Pulling with 8 N to close a gripper and pushing with up to 11.5 N to open it, this rod links a piston to a forked lug on the far jaw. From the bottom of the piston's 6 H8 seat, which is 2 mm deep with an M4 thread 7.6 mm deep behind it, the lug's faces lie at 42 and 48.5 mm, and its slot is 4 mm wide; the rod must float there so that the lug never bends it. A 6 mm sintered bush, 6 mm long, guides it and slides between 3 and 36.5 mm from the same datum, unsealed, in indoor air. The shop needs 3,000 a year, and the bush has to pass over the lug end in assembly.

An unsealed rod in room air should not rust, and it must slide easily, so I turn it from 303 stainless and grind it to 5.96 mm. That gives 0.04 mm of play in the bush. The full diameter runs to 41.8 mm, past the bush's furthest point.

There a neck of 3 mm begins and ends at 48.5. In the 4 mm slot it is free by 0.5 mm each way, and its 6.7 mm length leaves 0.2 mm of end play over the lug. A 2 mm head beyond it takes the pull. Head and shank share one diameter, so the bush slides on over the end. The neck carries only the pull: 8 / 7.1 = 1.1 MPa.

At the other end an M4 stud 6.5 mm long stops short of the thread's bottom. A relief groove behind it lets the shoulder seat squarely in the piston.

CAD program (CadQuery, mm):

```python
"""Piston rod. z = 0 at the shoulder that the piston is screwed against; its neck lies in the lug's fork, and its head outside it."""

import cadquery as cq

BREAK = 0.3
M4 = 4
OPENING = 27.5  # between the finger tips
JAW_IN = 4.5
CYL_X = 6
PILOT_H = 2.5
BUMPER_T = 1
PISTON_AT = PILOT_H + BUMPER_T + OPENING  # its front face with the jaws shut
PISTON_ROD_D, PISTON_ROD_PLAY, ROD_SEAT_L = 6, 0.04, 2
STUD_L = 6.5
STUD_RELIEF_D = 3
STUD_RELIEF_W = 1.4
LUG_BOSS_H = 1.5
LUG_T = 5
NECK_D = 3
NECK_END_PLAY = 0.2
ROD_HEAD_L = 2
NECK_END = ROD_SEAT_L + PISTON_AT + CYL_X + JAW_IN + LUG_T  # from the rod's shoulder in the piston
NECK_START = NECK_END - LUG_T - LUG_BOSS_H - NECK_END_PLAY
PISTON_ROD_L = NECK_END + ROD_HEAD_L


def turned(*points):
    """Round piece from its half section (radius, z)."""
    return cq.Workplane("XZ").polyline(points).close().revolve(360, (0, 0), (0, 1))


r, neck, stud, relief = (PISTON_ROD_D - PISTON_ROD_PLAY) / 2, NECK_D / 2, M4 / 2, STUD_RELIEF_D / 2
rod = turned(
    (0, -STUD_L), (relief, -STUD_L), (stud, stud - relief - STUD_L), (stud, -STUD_RELIEF_W), (relief, -STUD_RELIEF_W), (relief, 0), (r, 0),
    (r, NECK_START - BREAK), (r - BREAK, NECK_START), (neck, NECK_START), (neck, NECK_END), (r, NECK_END),
    (r, PISTON_ROD_L - BREAK), (r - BREAK, PISTON_ROD_L), (0, PISTON_ROD_L),
)

result = rod
```
